Turning a valve's handwheel drives its steel stem up and down through this fixed nut, which sits in the top of a cast-iron yoke. Heights are from the nut's lower end.

- Stem: Tr18 x 4, right hand, outside the fluid and greased now and then.
- Yoke: tapped M27 x 1.5 up to height 13, then a 29 mm bore up to 23.5. The nut goes in from above and must not stand proud.
- Lock: an M5 cone-point screw comes in from the side at height 17.0. It must hold wherever the yoke's thread happens to stop the nut.
- Thrust: 4 kN upwards at each closing, 14 kN at worst. Opening drags the nut in the direction that unscrews it.
- 5,000 a year.

A steel stem wants a softer, free-running partner, so the nut is brass, turned from bar with both threads cut in one chucking.

It is 23 mm long, which gives just over five full turns on the stem. At 14 kN the thread flanks see 14,000 / (5.25 × 100 mm²) = 27 MPa. The M27 thread carries the closing thrust, which tries to lift the nut. A 28.8 mm head gives it a firm shoulder to be tightened against, with a 3 mm relief below so the thread can run out.

The lock is a 90° V groove all round the head, so the screw finds it at any angle. The groove's centre is at 17.5 mm, 0.5 above the screw. The cone therefore bears on the lower flank and wedges the nut down. Two 2.5 mm holes in the top take a pin spanner, and the top ends 0.5 mm below the yoke's.

The model, in CadQuery:

```python
"""Stem nut."""

from math import radians, tan
import cadquery as cq

EDGE = 1
RECESS_Z = 56.3
GASKET_T = 1.5
GASKET_SQUEEZE = 0.3
RING_Z = 2
RING_H = 8.5
BONNET_Z, SLIP = RECESS_Z + GASKET_T - GASKET_SQUEEZE, 0.2
YOKE_TOP = 107
NUT_L = 23
NUT_THREAD = 27
NUT_HEAD_D = 29
NUT_HEAD_H = 10
NUT_RELIEF = 3
NUT_SUNK = 0.5
PEG_D, PEG_R, PEG_DEPTH = 2.5, 12, 2.5
VEE_Z, VEE_DEPTH, VEE_FLOOR = 17.5, 2, 1  # a 90 degree groove all round the head, so that the lock screw finds it at any angle
NUT_Z = YOKE_TOP - NUT_SUNK - NUT_L
SOCKET_Z = 7
DISC_Z = RING_Z + RING_H
STEM_D = 18
PITCH = 4
CREST_GAP = 0.25
FLANK = 15
BACKLASH = 0.1
STEM_Z, ROOT_D = DISC_Z + SOCKET_Z, STEM_D - PITCH - 2 * CREST_GAP
THREAD_Z = 102
WHEEL_TURN = -83


def slope(degrees):
    return tan(radians(degrees))


def turned(*points):
    """A solid of revolution about Z through (radius, z) points."""
    return cq.Workplane("XZ").polyline(points).close().revolve(360, (0, 0, 0), (0, 1, 0))


def thread_turns(inner, outer, depths, start, turns):
    """Turns of a right-hand trapezoidal groove that passes +X at z = start; depths: of its two ends under the pitch line."""
    a, b = (PITCH / 4 + BACKLASH / 2 - depth * slope(FLANK) for depth in depths)
    turn = (
        cq.Workplane("XZ")
        .polyline([(inner, -a), (outer, -b), (outer, b), (inner, a)])
        .close()
        .sweep(cq.Wire.makeHelix(PITCH, PITCH, inner), isFrenet=True)
    )
    return [turn.translate((0, 0, start + k * PITCH)) for k in range(turns)]


def stem_nut_outline():
    """Radius and z along the outside of the stem nut, from its lower end up."""
    thread, head, under = NUT_THREAD / 2, (NUT_HEAD_D - SLIP) / 2, NUT_L - NUT_HEAD_H
    floor, mouth = VEE_FLOOR / 2, VEE_FLOOR / 2 + VEE_DEPTH
    return [(thread - EDGE, 0), (thread, EDGE), (thread, under - NUT_RELIEF), (thread - 1.2, under - NUT_RELIEF), (thread - 1.2, under), (head, under),
            (head, VEE_Z - mouth), (head - VEE_DEPTH, VEE_Z - floor), (head - VEE_DEPTH, VEE_Z + floor), (head, VEE_Z + mouth), (head, NUT_L - EDGE / 2), (head - EDGE / 2, NUT_L)]


bore, depth = (STEM_D - PITCH) / 2, PITCH / 4 + CREST_GAP
start = (STEM_Z + THREAD_Z - BONNET_Z - NUT_Z - PITCH * WHEEL_TURN / 360) % PITCH - 2 * PITCH
nut = turned((bore + EDGE, 0), *stem_nut_outline(), (bore + EDGE, NUT_L), (bore, NUT_L - EDGE), (bore, EDGE))
for turn in thread_turns(ROOT_D / 2, ROOT_D / 2 + 2 * depth, (-depth, depth), start, round(NUT_L / PITCH) + 3):
    nut = nut.cut(turn)
nut = (
    nut.faces(">Z")
    .workplane(origin=(0, 0, NUT_L))
    .pushPoints([(-PEG_R, 0), (PEG_R, 0)])
    .hole(PEG_D, PEG_DEPTH)
)

result = nut
```
